- Keeps a small DC motor pulled into the neck of its gearbox, and comes off by hand.
- Datum: the motor's axis, with distances forward from its rear face.
- Rear face: 15.1 mm between the motor's flats, its edges rounded to 1.4 mm, with a bearing boss 10 mm across that has one flat 3.9 mm from the axis, parallel to the motor's flats, and stands 2.2 mm proud.
- Gearbox neck: flat top and bottom, 8.7 mm from the axis, starting 13.4 mm forward.
- One lug on each flat: 5.2 mm wide, 3.2 mm long at its foot, its front face 20.1 mm forward, with a lip 1 mm long that leaves 1.1 mm below it.
- Two 1.1 mm leads pass between the motor and this part on one side, centred 10.2 and 11.8 mm forward.
- The motor weighs 17 g and vibrates; classroom handling.

A part that must grip without screws and come off by hand can be its own spring. I mould it in clear TPU, 0.8 mm thick, which slips under the lug's lip with 0.3 mm to spare.

A 17 mm ring sits round the bearing boss. Its hole follows the boss's flat with 0.1 mm of play, so the strap can't turn. Two legs, 9 mm wide, run forward and widen to 10.6 mm round eyes of 3.8 x 5.6 mm. A 1.9 mm bar at the front of each eye hooks over the lug.

Each leg is moulded 0.7 mm short, about 3 %. With an assumed modulus of 30 MPa it pulls 0.03 x 30 x 7.2 = 6.5 N, against a motor that weighs 0.17 N.

The legs slope out from the motor's rear corners and reach the neck's level before the leads, which pass beneath.

The part in CadQuery (millimetres):

```python
"""Motor strap. A soft band: its ring sits on the motor's rear boss, its eyes are stretched over the lugs, and it pulls the motor onto its seat.
x runs forward along the motor's axis from an origin on the gearbox's axle, so the motor's rear face is at x = -51; the flats and lugs face z."""

import cadquery as cq
from math import asin, atan2, pi, sqrt, tan

BOX_REAR = -26
INNER_H = 8.7
NECK_END = -37.6
LUG_X = -30.9
LUG_W = 5.2
LEAD_IN = 0.3
SLIP = 0.1
CAN_FLATS = 15.1
CAN_L = 20.5
CAP_L = 4.5
CAP_R = 1.4
CAP_BOSS_D = 10
CAP_BOSS_FLAT = 3.9
MOTOR_L = CAN_L + CAP_L
STRAP_T, STRAP_W, STRAP_RING, STRAP_KNEE = 0.8, 9, 17, -41.5  # at the knee it rides over the leads
EYE_L, EYE_BAR, EYE_W, EYE_PLAY, STRAP_STRETCH = 3.8, 1.9, 10.6, 0.2, 0.35  # each leg is moulded short by the stretch at the lug and again at the cap, 3 % in all

STRAP_BACK = BOX_REAR - MOTOR_L + STRAP_STRETCH
STRAP_END = LUG_X - STRAP_STRETCH + EYE_BAR


def cap_boss(play=0):
    r, flat = CAP_BOSS_D / 2 + play, CAP_BOSS_FLAT + play
    half_chord = sqrt(r**2 - flat**2)
    return (
        cq.Workplane(cq.Plane(origin=(STRAP_BACK - STRAP_T, 0, 0), xDir=(0, 0, -1), normal=(1, 0, 0)))
        .moveTo(-flat, -half_chord)
        .threePointArc((r, 0), (-flat, half_chord))
        .close()
        .extrude(2 * STRAP_T)
    )


def strap_loop(outset=0):
    """The room inside the strap, wider than the strap: flat on the neck, taut to the motor cap, and close round its corners. With an outset, so much larger."""
    centre, knee = cq.Vector(STRAP_BACK + CAP_R, CAN_FLATS / 2 - CAP_R), cq.Vector(STRAP_KNEE, INNER_H)
    slope = atan2(knee.y - centre.y, knee.x - centre.x) - asin(CAP_R / (knee - centre).Length)
    corner = centre.y + (CAP_R + outset) * tan(pi / 4 - slope / 2)
    half = [(STRAP_BACK - outset, corner), (STRAP_KNEE - outset * tan(slope / 2), INNER_H + outset), (BOX_REAR, INNER_H + outset)]
    return (
        cq.Workplane("XZ", origin=(0, STRAP_RING, 0))
        .polyline([(x, -z) for x, z in half] + half[::-1])
        .close()
        .extrude(2 * STRAP_RING)
        .faces("<X")
        .edges("|Y")
        .fillet(CAP_R + outset)
    )


def strap_eye():
    return (
        cq.Workplane("XY", origin=(LUG_X - STRAP_STRETCH - EYE_L / 2, 0, -STRAP_RING))
        .rect(EYE_L, LUG_W + 2 * EYE_PLAY)
        .extrude(2 * STRAP_RING)
        .edges("|Z")
        .fillet(LEAD_IN)
    )


edge = [(STRAP_BACK - STRAP_T, STRAP_W / 2), (NECK_END - 2, STRAP_W / 2), (NECK_END + 1, EYE_W / 2), (STRAP_END, EYE_W / 2)]
plan = (
    cq.Workplane("XY", origin=(0, 0, -STRAP_RING))
    .polyline([(x, -y) for x, y in edge] + edge[::-1])
    .close()
    .extrude(2 * STRAP_RING)
    .faces(">X")
    .edges("|Z")
    .fillet(EYE_BAR)
    .cut(strap_eye())
)
ring = cq.Workplane("YZ", origin=(STRAP_BACK - STRAP_T, 0, 0)).circle(STRAP_RING / 2).extrude(CAP_R + STRAP_T)

strap = (
    plan.union(ring)
    .intersect(strap_loop(STRAP_T))
    .cut(strap_loop())
    .cut(cap_boss(SLIP))
)

result = strap
```
